Needed: the removable floor of a turntable's plinth, which also passes the player's weight from its three feet to the walls. Distances count from the plinth's centre.

- Lies between two cheeks 500 mm apart. In front it ends at a metal panel whose back is at 202 mm; behind it ends flush at 208 mm.
- The walls' lower edges rest on it, from 184 to 202 mm in front and from 184 to 208 mm behind. They have pilot holes for 4 mm wood screws at 193 mm front and rear, at 0 and ±180 mm across.
- Feet: 14 mm bushes, pressed in from below, at 155 mm in front and ±205 mm across, and at 150 mm behind on the centre line. Each has a 24 mm flange underneath.
- Worst load: 170 N upward on one foot.
- The walls' edges are 32 mm above the shelf; keep 15 mm free.
- Comes off for service. 300 a year.

The feet push this panel up against the walls, so its screws only hold it on and six are enough. That allows a plain board: 12 mm MDF, routed from below in one set-up and lacquered.

Each foot stands 29 to 34 mm from a wall, so the board has only a short way to carry the load. Under a bush's flange the pressure is 170/(π/4 × (24² − 14²)) = 0.6 MPa, which is little for MDF. The 12 mm also give the pressed bushes a long grip.

The panel has to drop out again between lacquered faces. I leave 0.2 mm at both cheeks and at the front panel, and keep the rear edge flush.

The six screw holes are 4.5 mm, countersunk from below, so that no head stands out towards the shelf.

The part in CadQuery (millimetres):

```python
"""Bottom panel."""

import cadquery as cq

CLEAR = {2.5: 2.9, 3: 3.4, 4: 4.5}
WIDTH = 532
DEPTH = 416
CHEEK_T = 16
FASCIA_T = 6
BOTTOM_T = 12
FRONT_T = 18
INNER = WIDTH - 2 * CHEEK_T
REAR_T = FRONT_T + FASCIA_T
WALL_Y = DEPTH / 2 - REAR_T
GLUE_GAP = 0.2
BOTTOM_SCREWS = [(x, y * (WALL_Y + FRONT_T / 2)) for y in (-1, 1) for x in (-180, 0, 180)]
FEET = [(-205, -155), (205, -155), (0, 150)]
FOOT_BUSH_D = 14

result = (
    cq.Workplane("XY", origin=(0, FASCIA_T + GLUE_GAP - DEPTH / 2, 0))
    .box(INNER - 2 * GLUE_GAP, DEPTH - FASCIA_T - GLUE_GAP, BOTTOM_T, centered=(True, False, False))
    .faces(">Z")
    .workplane(origin=(0, 0, 0))
    .pushPoints(FEET)
    .hole(FOOT_BUSH_D)
    .faces("<Z")
    .workplane(origin=(0, 0, 0))
    .pushPoints(BOTTOM_SCREWS)
    .cskHole(CLEAR[4], 8, 90)
)
```
